Hairpin heaters lie along the outside of an oven chamber's stainless side walls. This part holds them there. Each heater needs three, so we use 24 per oven and 7200 a year.

The heater is a U of 8 mm rod with its legs 40 mm apart between centres, 48 mm overall. It rests on the flat wall and is fixed only at its rear end. It must slide in and out lengthwise from behind for replacement, and be free to grow by about 3 mm. The sheath reaches 450 °C.

The wall holds vacuum, so it can't be drilled. Stiffening ribs cross the heater and leave free lengths of flat wall: 115 mm between the ribs, with two of these parts in it, and 105 mm behind the rear rib, with one. Insulation starts 30 mm from the wall. The heater weighs 0.24 kg, so load hardly matters; rattle and jamming do.

7200 a year of one small bent part pays for a progressive die. The shape is therefore a plain bridge: one strip, two legs bent the same way, open towards the wall.

It's 1.5 mm 304, which stands the sheath's heat and welds to the wall. Inside it measures 49 x 8.2 mm. That leaves the 48 mm hairpin half a millimetre each side and 0.2 mm above, enough to slide and grow, yet it stays against the wall that it heats.

The clip is 30 mm long along the heater. Both legs get a useful weld, and two clips fit between ribs with room for the torch. Over the top it stands 9.7 mm high, far below the insulation.

The 5 mm hole in the middle is for the die: a pilot enters it and places the strip at each station.

The part in FreeCAD (millimetres):

```python
"""Heater clip. The heater slides through it from behind"""

import FreeCAD as App
import Part
from FreeCAD import Vector

T = 1.5
HEATER_D = 8
HEATER_SPAN = 40
CLIP_W, CLIP_INSIDE, CLIP_PILOT = 30, (HEATER_SPAN + HEATER_D + 1, HEATER_D + 0.2), 5


def rounded_block(half, top, r):
    """Block as wide as the clip, with the two top edges that run along the heater rounded."""
    block = Part.makeBox(CLIP_W, 2 * half, top, Vector(-CLIP_W / 2, -half, 0))
    edges = [e for e in block.Edges if e.CenterOfMass.z > top - 0.01 and abs(e.CenterOfMass.x) < 0.01]
    return block.makeFillet(r, edges)


half, rise = CLIP_INSIDE[0] / 2, CLIP_INSIDE[1]
clip = rounded_block(half + T, rise + T, 2 * T).cut(rounded_block(half, rise, T))
clip = clip.cut(Part.makeCylinder(CLIP_PILOT / 2, T, Vector(0, 0, rise)))

result = clip
Part.show(result)
```
